One end of a small shock absorber hangs between two 5 mm aluminium cheeks, 20 mm apart, on a tracked robot's bogie. Design the pin through its eye.

The eye has a 15 mm bore and is 19.6 mm wide. It must swing freely and never be pinched. Each cheek has a 9 mm reamed hole on the pin's axis, and an M6 × 12 flanged screw goes in from each outside face. The pin also has to keep the cheeks at their spacing. The shock pushes with about 500 N at the end of its stroke; allow twice that for knocks. It works in mud and water and is never greased. We use 40 a year.

The pin is axle and spacer in one. Its body is 20 mm long between shoulders, so the screws pull the cheeks against steel and the eye keeps 0.4 mm of side play however hard they're tightened. At 14.94 mm it turns in the 15 mm bore.

Spigots of 8.96 mm locate it in the cheeks. They stop 0.5 mm short of the outer faces, so that the screw heads clamp the cheek and not the pin's end.

It is turned from stainless 303, which needs no plating to keep rust out of the eye. The whole pin is only 29 mm long, so one M6 thread runs right through. That saves a second tapping, and the two screw tips still stay 6 mm apart.

At 1,000 N, bending in the body is at most 1,000 × 25 / 4 N mm on 319 mm³, or 20 MPa, as the cheeks' middles are 25 mm apart. The spigots are thinner, and each takes 500 N at the middle of its cheek, 2.5 mm from the shoulder. Even without the screws' grip that is 500 × 2.5 N mm on 56 mm³, or 22 MPa, where stainless 303 yields at about 190 MPa.

The model, in FreeCAD:

```python
"""Narrow eye pin."""

import FreeCAD as App
import Part
from FreeCAD import Vector

CHEEK_T = 5
NARROW = 20
EYE_D = 15
SHOCK_SPIGOT = 9


def turned(outline):
    """A solid of revolution about z from (diameter, z, chamfer)."""
    corners = [Vector(c[0] / 2, 0, c[1]) for c in outline]
    points = []
    for i, (d, z, *edge) in enumerate(outline):
        corner = corners[i]
        if edge:
            for neighbour in (corners[i - 1], corners[(i + 1) % len(corners)]):
                direction = neighbour - corner
                direction.normalize()
                points.append(corner + direction * edge[0])
        else:
            points.append(corner)
    section = Part.Face(Part.makePolygon(points + points[:1]))
    return section.revolve(Vector(0, 0, 0), Vector(0, 0, 1), 360)


body = EYE_D - 0.06
gap = NARROW
spigot = SHOCK_SPIGOT - 0.04
half = NARROW / 2 + CHEEK_T - 0.5
thread = 6

end = [(body, gap / 2, 0.3), (spigot, gap / 2), (spigot, half, 0.4), (thread, half, 0.3)]

result = turned([(d, -z, *edge) for d, z, *edge in end[::-1]] + end)
Part.show(result)
```
